- Ends the swing of a hinged tiller arm, both upright and lowered, 85° apart.
- Datum: the hinge's axis and the arm's middle plane.
- The bar moves with the arm. It sits between two steel cheeks, each 6 thick, whose inner faces are 35 from the middle plane. Its axis is 66 from the hinge.
- It strikes two fixed plates, each 8 thick, at 23.4 to 31.4 either side of the middle. Their seats are cut to suit it.
- A person may push with 250 N at 785 from the hinge, at either end of the swing.
- Nothing may stand out beyond the cheeks.
- 120 a year.

The push makes 196 N·m, which is 3.0 kN at the bar, or 1.5 kN on each fixed plate. The bar meets its two seats on different sides, so a round section is the natural choice: it needs no turning to an angle when it is fitted.

Each plate's middle is only 7.6 mm from the cheek that holds the bar, so the bending is small: 11.3 N·m. On a diameter of 14 that gives 42 MPa, which leaves S355 plenty in hand for an arm that is let go and slams.

The length is 78. Each end enters its cheek by 4 of the 6 mm and leaves a pocket 2 deep, which is filled with weld and stays within the cheek's face. Bright bar is round and smooth enough to seat as it comes, so sawing is the only work.

The model, in CadQuery:

```python
"""Stop bar. Welded into both cheeks.

z is the bar's own axis, which runs parallel to the hinge's and 66 from it; z = 0 is the arm's middle plane.
"""

import cadquery as cq

TILLER_CHEEK_T = 6
STOP_BAR_D = 14
TUBE = (70, 50, 4, 10)

half = TUBE[0] / 2 + TILLER_CHEEK_T - 2

result = cq.Workplane("XY").circle(STOP_BAR_D / 2).extrude(half, both=True)
```
